A drone's camera mount hangs from this plate, which lies above two fore-and-aft rails at 192 mm centres. From the plate's centre, x across: four hooks at (±96, ±96) grip the rails, each with M3 threads 9 mm inboard and 7 mm outboard of the rail and its seat 17 mm above the rail's axis; eight rubber balls, whose 8 mm necks take a 2 mm plate, carry the camera at x = ±20 and ±50, y = ±38; and four M3 safety pins hang at (±35, ±38). The whole payload pulls 50 N in a full climb. As the mount slides on from behind it passes under bolt heads 22.2 mm above the rails' axes, until the plate's front edge meets the rails' hangers 115 mm ahead of its centre. 200 are made a year.

The balls' necks settle the thickness: 2 mm. The plate's top is then 19 mm above the rails' axes, 3.2 mm under the bolt heads, so the hooks' screw heads, 1.65 mm high, still pass with 1.5 mm. Flat 6061, laser-cut, gives all holes in one pass.

The hooks sit far outside the balls. A full rectangle round them would be 246 x 230 mm. A 184 mm square with a lobe at each corner reaches as far and is about 100 g lighter, and a 76 x 50 mm window in the middle takes out 20 g more.

The lobes are 28 mm wide. Each hook carries 12.5 N, and the nearest ball is 74 mm away. Even if a lobe's section through a screw hole took that whole moment alone, it would see 12.5 x 74 / 16.4 mm³ = 56 MPa. Where the lobes join the square, 10 mm radii avoid sharp corners.

Each lobe also has a 5 mm hole near its tip.

The model, in build123d:

```python
"""Hook plate."""

from build123d import *

M3_CLEAR = 3.4
PLATE = 2
RAIL_X = 96
HOOK_PLATE, LOBE_AT, LOBE_D, HOOK_PLATE_WINDOW = 184, (109, 101), 28, (76, 50)
LOBE_HOLE_AT, LOBE_HOLE = (115, 104), 5
HOOK_Y = 96
HOOK_HOLE = (-9, 7)
DAMPERS = [(x, y) for x in (-50, -20, 20, 50) for y in (-38, 38)]
DAMPER_NECK = 8
DROP_PIN_AT = (35, 38)


def plate(outline, thickness):
    with BuildPart() as piece:
        extrude(outline, amount=thickness)
    return piece.part


CORNERS = [(sx, sy) for sx in (-1, 1) for sy in (-1, 1)]
HOOK_HOLES = [(sx * (RAIL_X + x), sy * HOOK_Y) for sx, sy in CORNERS for x in HOOK_HOLE]
DROP_PINS = [(sx * DROP_PIN_AT[0], sy * DROP_PIN_AT[1]) for sx, sy in CORNERS]

with BuildSketch() as outline:
    Rectangle(HOOK_PLATE, HOOK_PLATE)
    for sx, sy in CORNERS:
        SlotCenterPoint((sx * (LOBE_AT[0] - 16), sy * (LOBE_AT[1] - 8)), (sx * LOBE_AT[0], sy * LOBE_AT[1]), LOBE_D)
    fillet(outline.vertices().filter_by(lambda v: HOOK_PLATE / 2 in (round(abs(v.X), 3), round(abs(v.Y), 3))), 10)
    RectangleRounded(*HOOK_PLATE_WINDOW, 8, mode=Mode.SUBTRACT)
    with Locations(*DAMPERS):
        Circle(DAMPER_NECK / 2, mode=Mode.SUBTRACT)
    with Locations(*HOOK_HOLES, *DROP_PINS):
        Circle(M3_CLEAR / 2, mode=Mode.SUBTRACT)
    with GridLocations(2 * LOBE_HOLE_AT[0], 2 * LOBE_HOLE_AT[1], 2, 2):
        Circle(LOBE_HOLE / 2, mode=Mode.SUBTRACT)

result = plate(outline.sketch, PLATE)
```
